- Side rail at waist height in the frame of a floor-standing paper shredder. It ties the front post to the middle post and carries covers, the electrical box and a cross beam.
- Datum: the middle post's front face; distances run forward. The front post's rear face is 588 mm away at the rail's mid-height and leans forward by 20 degrees. Both posts are 30 x 30 x 3 mm steel tube, and the rail lies flush with their sides.
- Outer side: blocks of the lower side panel, with M6 inserts, at 57 and 467 mm. Their screws go in from inside the machine.
- Top, right side of the machine only: the electrical box, 19 kg at most, on M6 screws at 167 and 507 mm.
- Top, left side only: a cover tab at 527 mm.
- Inner side: the cross beam at 422 mm.
- Dry indoor room. 300 a year.

The rail has to join two posts and take screws in two directions. I use the posts' own section, 30 x 30 x 3 mm S235 tube, so its sides come flush with theirs and it welds to them without brackets. It is sawn and drilled, then powder-coated after welding.

- **Ends:** the rear end is square. The front end is cut at 20 degrees to lie flat on the leaning post. Length along the middle is 588 mm.
- **Holes:** two 7 mm holes run crosswise for the panel and two run upright for the box. All pass both walls, so an M6 screw can cross the tube, and one drilling pattern serves left and right. The box holes stay empty on the left.
- **Strength:** with the whole box at mid-span, 186 N x 588 / 4 over a section modulus of about 2,450 mm³ gives about 11 MPa. Strength doesn't decide the section; the joints do.

The model, in FreeCAD:

```python
"""Waist rail, stood on its front end.

z runs rearward from the middle of the front cut, and +y is the rail's underside.
POST_Y, MID_Y, WAIST_FIX and BOX_BOLT_Y are places in the machine, counted rearward;
the middle post's front face is at 1167 there, and at z = length here.
"""

import math
import FreeCAD as App
import Part
from FreeCAD import Vector

RAKE = 20
TUBE = 30
TUBE_T = 3
BASE = (60, 40, 3)
CASTOR_H = 96
PAD_T = 10
BASE_Z = CASTOR_H + PAD_T
BASE_TOP = BASE_Z + BASE[1]
POST_Y = 770
MID_Y = 1182
WAIST_TOP = 730
WAIST_MID = WAIST_TOP - TUBE / 2
WAIST_START = POST_Y - (WAIST_MID - BASE_TOP) * math.tan(math.radians(RAKE)) + TUBE / 2 / math.cos(math.radians(RAKE))
WAIST_FIX = (700, 1110)
TUBE_HOLE = 7
BOX_BOLT_Y = (660, 1000)


def rounded_bar(w, h, r, z, length):
    """A bar centred on the z axis, its long edges rounded."""
    box = Part.makeBox(w, h, length, Vector(-w / 2, -h / 2, z))
    return box.makeFillet(r, [e for e in box.Edges if e.BoundBox.ZLength > length / 2])


length = MID_Y - TUBE / 2 - WAIST_START
size = (TUBE, TUBE, TUBE_T)
across = [(y - WAIST_START, TUBE_HOLE) for y in WAIST_FIX]
through = [(y - WAIST_START, TUBE_HOLE) for y in BOX_BOLT_Y]

w, h, t = size
bar = rounded_bar(w, h, 1.5 * t, -h, length + h)
bar = bar.cut(rounded_bar(w - 2 * t, h - 2 * t, t / 2, -h, length + h))

# Mitre the lower end to the rake
waste = Part.makeBox(4 * w, 4 * h, 2 * h, Vector(-2 * w, -2 * h, -2 * h))
bar = bar.cut(waste.rotated(Vector(0, 0, 0), Vector(1, 0, 0), RAKE))

for holes, way in ((across, Vector(1, 0, 0)), (through, Vector(0, 1, 0))):
    for z, d in holes:
        bar = bar.cut(Part.makeCylinder(d / 2, 2 * w, Vector(0, 0, z) - way * w, way))

result = bar
Part.show(result)
```
